- Lit band along each side of a hospital robot; its colour shows people that the robot is active.
- It also closes the open side of a wheel housing behind it, so spray must not pass.
- Its ends stand in slots 3.4 mm wide in two corner blocks; the slots' bottoms are 480 mm apart.
- It stands on a deck, and a tray lies 50 mm above that.
- Behind it, two steel lugs with M5 threads stand 200 mm either side of the middle, 25 mm above the deck. The screw heads are 9.5 mm across.
- A self-adhesive LED strip, 370 x 10 mm, goes on its back.
- Room temperature varies by up to 30 K between store and ward; wiped daily.
- 40 a year.

The band must pass light and be wiped, so it is blue acrylic sheet, laser-cut, which also leaves a smooth edge. The laser leaves stress at the edges and holes, though, and wipes with alcohol would craze and crack the sheet there. So it is annealed after cutting, at 75 to 80 °C for at least two hours, and cooled slowly before the LED strip goes on. Three millimetres fits the 3.4 mm slots without rattling much.

It is 479 mm long, 1 mm less than the space between the slots. Acrylic grows about 0.07 mm per metre and kelvin: 0.479 × 0.07 × 30 = 1.0 mm, so it just fills the slots at the warm end. It is 49.6 mm high, which leaves 0.4 mm under the tray.

The two M5 screws hold its long middle against the lugs. Their holes are 6.5 mm, so the sheet can grow past the screws without cracking, and the 9.5 mm heads still cover them. The flat back takes the LED strip between the lugs.

CAD program (FreeCAD, mm):

```python
"""Side diffuser, drawn lying flat: x runs along it from its middle, y is its height with the deck at y = 175, and its back is at z = 0."""

import FreeCAD as App
import Part
from FreeCAD import Vector

SIDES = (-1, 1)  # either side of the band's middle
COVER_X = 396
WAIST_REACH = 161
WAIST_TOP = 225
WAIST_DIFFUSER = 3
WAIST_SLOT = 5
WAIST_BAND_SCREWS = 200
CHASSIS_Z = 170
CHASSIS_DECK = 5
DECK_TOP = CHASSIS_Z + CHASSIS_DECK

WAIST_Z = (DECK_TOP + WAIST_TOP) / 2
half = COVER_X
into = WAIST_SLOT
z = (DECK_TOP, WAIST_TOP - 0.4)
over = 0.3
holes = [Part.makeCylinder(6.5 / 2, WAIST_DIFFUSER + 2 * over, Vector(s * WAIST_BAND_SCREWS, WAIST_Z, -over)) for s in SIDES]

reach = half - WAIST_REACH + into - 0.5

plate = Part.makeBox(2 * reach, z[1] - z[0], WAIST_DIFFUSER, Vector(-reach, z[0], 0))
result = plate.cut(holes)
Part.show(result)
```
